A paint-spraying gantry stands on four corner posts. This is the rear one, 80 needed a year.

Heights are from the post's foot:
- Below: a foot plate with a hole on the post's axis. An M16 levelling stud comes up through it, 49 mm into the post.
- Top, at 1,170: on the right post a flat plate, 76 mm square; on the left post a rail pad 60 mm wide, its middle 4 mm inward of the post's axis.
- Front face: 80 mm square tubes centred at 400 and at either 1,030 or 1,130.
- Inner face: 80 mm high members centred at 400, 1,030 and 1,130.
- Load: 1,300 N down, and 800 N front to back at the top when the gantry brakes.
- The booth is wet and full of overspray. The post is joined to its neighbours for good and painted with them.

The neighbours are 80 mm square members, so a post of the same width lines up with each of them for welding. It has to be hollow at the foot for the levelling stud. Both point to standard square tube, 80 x 80 with a 4 mm wall, in S235, which welds easily and needs only sawing to 1,170.

If the post stood alone as a cantilever, 800 N at the top would give 800 x 1,170 / 27,700 mm³ = 34 MPa, far below the 235 MPa yield. The real frame shares that load with the other posts.

Both sawn ends are chamfered 0.3 inside and out, so that no burr cuts a hand or holds the end plates off. There is a 6.5 mm hole halfway up the back wall. It lets the air out during welding, but left open it would let the wet in, so a plastic plug is pushed into it once the paint is dry.

On the left post the rail pad alone doesn't close the top: the bore is 72 mm wide and the pad only 60, which leaves a slit of 10 mm on the outer side and one of 2 mm on the inner. The frame's designer is therefore asked for a steel strip of 76 x 12 x 3 mm, welded all round over the wide slit, and for a weld bead along the narrow one, at most 3 mm high because a coupling guard hangs 3.3 mm above the post. The strip laps 2 mm onto the post's walls and lies 7 mm below the pad's top, so the post itself needs no change. The frame's model still lacks the strip, the bead and the plug; all three must be in it before a frame is made.

CAD program (OpenSCAD, mm):

```openscad
// Rear post.

$fn = 96;

EDGE_BREAK = 0.3;  // what is too long for the tumbler is brushed at the bench; drawn on the pieces whose cut edges a hand meets
TOP = 1250;
TUBE = 80;
WALL = 4;
TUBE_R = 8;
PAD_T = 10;
TUBE_TOP = TOP - PAD_T;
FOOT_Z = 54;
FOOT_T = 16;
POST_Z = FOOT_Z + FOOT_T;
VENT = 6.5;
eps = 0.01;

// Hulls a round child set on the four corner centres of the tube.
module hull_corners() {
    c = TUBE / 2 - TUBE_R;
    hull()
        for (x = [-c, c], y = [-c, c])
            translate([x, y, 0]) children();
}

// The outside of the tube, with both sawn ends chamfered.
module outside(length) {
    hull_corners() {
        cylinder(r = TUBE_R - EDGE_BREAK, h = length);
        translate([0, 0, EDGE_BREAK])
            cylinder(r = TUBE_R, h = length - 2 * EDGE_BREAK);
    }
}

// Chamfers the inner edge of the end at z = 0.
module flare() {
    r = TUBE_R - WALL;
    translate([0, 0, -eps])
        hull_corners()
            cylinder(r1 = r + EDGE_BREAK + eps, r2 = r - eps, h = EDGE_BREAK + 2 * eps);
}

module inside(length) {
    translate([0, 0, -eps])
        hull_corners()
            cylinder(r = TUBE_R - WALL, h = length + 2 * eps);
    flare();
    translate([0, 0, length]) mirror([0, 0, 1]) flare();
}

module vented_tube(length) {
    difference() {
        outside(length);
        inside(length);
        // lets the air out while it is welded; plugged once the paint is dry
        translate([0, TUBE / 2 + eps, length / 2])
            rotate([90, 0, 0])
                cylinder(d = VENT, h = WALL + 2 * eps);
    }
}

vented_tube(TUBE_TOP - POST_Z);
```
